Cooling air for a small rover's computer enters through a rectangular opening, 62 mm wide and 26 mm high, in the sloping front of its plastic cover. The part covers this opening, lets air through at least 600 mm² of free area and keeps out pebbles over 3 mm and fingertips pushed with 10 N. Measured from the opening's middle, the cover has four pilot holes for 2.9 mm tapping screws at 35.5 mm to each side and 17.5 mm up and down, and flat room of 90 x 50 mm; the rover works outdoors in dry sand, and one piece is needed a year.

The grille has to pass air, stop pebbles and bear a fingertip. A flat sheet does all three, so it is cut by laser from 0.91 mm aluminium 5052-H32 and tumbled to take off the burrs.

Ten slots, 30 x 2.5 mm, stand in two columns of five. Together they open 737 mm², and at 2.5 mm wide they stop the 3 mm pebbles. The bars between them are also 2.5 mm wide. A solid strip, 2 mm wide, joins them between the columns. A fingertip's 10 N in its middle gives 10 × 22.5 / 8 = 28 N mm, or about 102 MPa. The weakest place is a bar, which runs 30 mm from the rim to the strip and is little more than propped there. If one bar takes the whole 10 N in its middle, this gives 3 × 10 × 30 / 16 = 56 N mm, or about 163 MPa, still below this alloy's yield of some 190 MPa.

The outline is 80 x 44 mm with 4 mm corners. This leaves a 9 mm rim round the opening, where four 3.2 mm holes take the screws.

The part in FreeCAD (millimetres):

```python
"""Louvre grille."""

import FreeCAD as App
import Part
from FreeCAD import Vector

LOUVRE = (80, 44)
GRILLE_T = 0.91
GRILLE_RIM = 9


def corners(size):
    return [(s * size[0] / 2, t * size[1] / 2) for s in (-1, 1) for t in (-1, 1)]


def grille_screws(size):
    return corners((size[0] - GRILLE_RIM, size[1] - GRILLE_RIM))


def slot(length, width, x, y):
    """Round-ended slot along x, centred on (x, y), as deep as the sheet."""
    r = width / 2
    a = length / 2 - r
    outline = [
        Part.LineSegment(Vector(x - a, y - r, 0), Vector(x + a, y - r, 0)),
        Part.Arc(Vector(x + a, y - r, 0), Vector(x + a + r, y, 0), Vector(x + a, y + r, 0)),
        Part.LineSegment(Vector(x + a, y + r, 0), Vector(x - a, y + r, 0)),
        Part.Arc(Vector(x - a, y + r, 0), Vector(x - a - r, y, 0), Vector(x - a, y - r, 0)),
    ]
    wire = Part.Wire([c.toShape() for c in outline])
    return Part.Face(wire).extrude(Vector(0, 0, GRILLE_T))


size = LOUVRE
columns = 2
pitch = 5

wide, high = size[0] - 2 * GRILLE_RIM, size[1] - 2 * GRILLE_RIM
rows = round(high / pitch)
column_pitch = (wide + 2) / columns

sheet = Part.makeBox(size[0], size[1], GRILLE_T, Vector(-size[0] / 2, -size[1] / 2, 0))
sheet = sheet.makeFillet(4, [e for e in sheet.Edges if e.BoundBox.ZLength > GRILLE_T / 2])

openings = [
    slot(column_pitch - 2, pitch / 2, (i - (columns - 1) / 2) * column_pitch, (j - (rows - 1) / 2) * pitch)
    for i in range(columns)
    for j in range(rows)
]
openings += [Part.makeCylinder(1.6, GRILLE_T, Vector(x, y, 0)) for x, y in grille_screws(size)]

result = sheet.cut(openings)
Part.show(result)
```
